- Hood over the pinion of a wheel drive. It completes a round gear case, keeps grease in and fingers out, and takes a grease nipple.
- Datum: pinion axis, at the face of the mounting plate.
- Pinion: 92 mm over the teeth, from 8 to 50 mm off the face, 100 rpm.
- The wheel gear's axis is 168 mm away. Its sheet case has an inner radius of 134 mm and is open for 23° each side of the pinion.
- The tyre turns 55 mm off the face; a 2 mm seal must fit between.
- Plate threads: M5, 64 mm above and below the axis.
- Four M8 screw heads, 13 mm wide and 8 mm high, sit at ±46, ±46 mm.
- The nipple forms its own 6 mm thread, 12 mm long, and is greased from below.
- Liquid gasket beds the hood on the plate and against the sheet case.
- Load: a hand's push. Dry hall.
- 120 a year.

The hood needs a round wall, a lid, a curved mouth and a nipple boss in one piece. Sheet would take several welded parts, and at 120 a year a mould is hard to pay back. Printing in PA12 powder gives the shape directly, and the nylon is tough enough for a thread-forming nipple.

The wall is 3 mm thick with an inner radius of 50 mm, 4 mm clear of the teeth. The lid is 2 mm thick and ends 53 mm off the face, which leaves the 2 mm for the seal and 1 mm to the pinion. Toward the wheel gear the hood is cut to a radius of 132 mm, so its lid carries the seal on across the case's opening.

Two feet 6 mm thick, 144 mm over their ends, take the two M5 screws. The edges near the mouth are cut back by 9 mm in height to pass the M8 heads. Toward the ends of the sheet case the walls leave slits 1 to 3 mm wide, and 5 to 7 mm at the heads, which stand in them and leave 2.4 mm open. That is too wide for a thin flange sealant: the liquid gasket must be a pasty silicone, pressed into the slits once the sheet case is on, or grease creeps out. The nipple goes into a 14 mm boss with a 4.8 mm pilot hole.

CAD program (OpenSCAD, mm):

```openscad
/* Gear guard. A hood round the pinion, with the filler of the gear case. It stands on the mounting plate, and its lid carries the seal across the opening of the sheet case.
The wheel gear lies toward -x; +y points down on the vehicle, so that the nipple is greased from below. */

$fn = 96;
eps = 0.01;

HEAVY_T = 20;
WHEEL_Y = 215;
MODULE = 4;
GEAR_TEETH = 63;
PINION_TEETH = 21;
MOTOR_X = MODULE * (GEAR_TEETH + PINION_TEETH) / 2;
CHEEK_Y = 140;
CHEEK_H = 144;
CASE_T = 2;
GUARD_SCREWS = [[0, -64], [0, 64]];
NIPPLE_D = 6;
CLEAR_M5 = 5.5;  // ISO 273 clearance hole

function case_radius(teeth) = MODULE * (teeth / 2 + 1) + 4;

HOOD_R = case_radius(PINION_TEETH);
CASE_R = case_radius(GEAR_TEETH);
SEAL_T = 2;
CASE_H = WHEEL_Y - SEAL_T - CHEEK_Y - HEAVY_T;
FILLER_PILOT = 0.8 * NIPPLE_D;  // the nipple forms its own thread in the plastic
FILLER_THREAD = 2 * NIPPLE_D;

module panel(x0, x1, y0, y1, radius = 0) {
    translate([x0 + radius, y0 + radius])
        offset(r = radius)
            square([x1 - x0 - 2 * radius, y1 - y0 - 2 * radius]);
}

module block(x0, x1, y0, y1, z0, z1) {
    translate([x0, y0, z0])
        cube([x1 - x0, y1 - y0, z1 - z0]);
}

module hood(r) {
    circle(r, $fn = 192);
    translate([-60, -r])
        square([60, 2 * r]);
}

module foot() {
    difference() {
        panel(-10, 10, -CHEEK_H / 2, CHEEK_H / 2, 6);
        for (p = GUARD_SCREWS)
            translate(p)
                circle(d = CLEAR_M5);
    }
}

// z runs out of the filler, toward +y
module on_filler() {
    translate([-24, HOOD_R + FILLER_THREAD, CASE_H / 2])
        rotate([-90, 0, 0])
            children();
}

module guard() {
    difference() {
        union() {
            linear_extrude(CASE_H)
                hood(HOOD_R + 3);
            linear_extrude(6)
                foot();
            on_filler()
                translate([0, 0, 1 - FILLER_THREAD])
                    cylinder(d = 14, h = FILLER_THREAD - 1);
        }
        translate([0, 0, -eps])
            linear_extrude(CASE_H - CASE_T + eps)
                hood(HOOD_R);
        block(-61, -42, -60, 60, -eps, CASE_H + eps);
        block(-61, -38, -60, 60, -eps, 9);  // over the two M8 screw heads beside the mouth
        translate([-MOTOR_X, 0, -eps])
            cylinder(r = CASE_R - SEAL_T, h = CASE_H + 2 * eps, $fn = 360);
        on_filler()
            translate([0, 0, -FILLER_THREAD - eps])
                cylinder(d = FILLER_PILOT, h = FILLER_THREAD + 2 * eps);
    }
}

guard();
```
